On a drone's left side, two legs of 5 mm spring wire run down from the fuselage to the wheel, and this brace ties them together partway. Points are left, aft and up, in mm, from the firewall's front on the thrust line. The front leg runs from (81, 80, −96) to (166, 100, −299), the rear leg from (81, 210, −118) to (150, 101, −260). The tie lies at about −166. In its middle it also holds a 3 mm cross bar from the other side, which stops the legs from spreading and so bends it. A 3 g landing puts 145 N up on the wheel. It lives outdoors, in wet grass. 120 are made a year, and the legs' temper must not be lost in joining.

The cross bar's pull bends the brace as well as stretching it, so I make it of 5 mm spring wire like the legs. I estimate 460 MPa in it at 145 N on the wheel, still to be tested.

It is a U. The middle spans 78 mm between the legs, and each end turns down to lie along its leg. Soft solder melts low enough to keep the springs' temper but is weak, so each lap is also wound with copper wire over 22 mm.

That length sets the ends. The front corner turns 92° and the rear one 128°, both on a 10 mm radius, and they use up 10 and 21 mm of the lap. Ends of 35 and 45 mm, measured from the corners, therefore both leave about 24 mm straight. One bend radius also means one bending tool.

Bare spring steel rusts in wet grass, so after soldering the legs and braces are washed free of flux, dried and clear-lacquered, laps and windings too.

The model, in CadQuery:

```python
"""Left brace."""

import math
import cadquery as cq

AXLE_AT = (100, -299)
STRUT_D, STRUT_R, STRUT_TOP, STRUT_KNEE, STRUT_AT = 5, 10, 81, 166, (80, -96)
GEAR_SLOPE, GEAR_BASE, STRUT_LAP = 9.5, 132, (42, 14)
BRACE_Z, BRACE_LAPS, SOLDER = -166, (35, 45), 0.05  # the braces are of the struts' wire, as the cross bar bends them
Y = cq.Vector(0, 1, 0)


def point(place, *xyz):
    return cq.Vector((place * cq.Location(xyz)).toTuple()[0])


GEAR = cq.Location((0, *STRUT_AT), (1, 0, 0), -GEAR_SLOPE)


def square_to(way, hint):
    return (hint - way * hint.dot(way)).normalized()


FRONT_TOP, REAR_TOP, KNEE = point(GEAR, STRUT_TOP, 0, 0), point(GEAR, STRUT_TOP, GEAR_BASE, 0), cq.Vector(STRUT_KNEE, *AXLE_AT)
FRONT_LEG = (KNEE - FRONT_TOP).normalized()
LAP = [KNEE - FRONT_LEG * back + square_to(FRONT_LEG, Y) * (STRUT_D + SOLDER) for back in STRUT_LAP]
REAR_LEG = (LAP[0] - REAR_TOP).normalized()
LINK_ENDS = [top + leg * ((BRACE_Z - top.z) / leg.z) + square_to(leg, Y * way) * (STRUT_D + SOLDER) for top, leg, way in ((FRONT_TOP, FRONT_LEG, 1), (REAR_TOP, REAR_LEG, -1))]
STRUT_LINK = [LINK_ENDS[0] + FRONT_LEG * BRACE_LAPS[0], *LINK_ENDS, LINK_ENDS[1] + REAR_LEG * BRACE_LAPS[1]]
points = STRUT_LINK
d = STRUT_D
radius = STRUT_R

edges = []
start = points[0]
for before, corner, after in zip(points, points[1:], points[2:]):
    u, v = (corner - before).normalized(), (after - corner).normalized()
    reach = radius * math.tan(u.getAngle(v) / 2)
    edges += [cq.Edge.makeLine(start, corner - u * reach), cq.Edge.makeTangentArc(corner - u * reach, u, corner + v * reach)]
    start = corner + v * reach
edges.append(cq.Edge.makeLine(start, points[-1]))

wire = (
    cq.Workplane(cq.Plane(origin=points[0], normal=points[1] - points[0]))
    .circle(d / 2)
    .sweep(cq.Wire.assembleEdges(edges))
)

result = wire
```
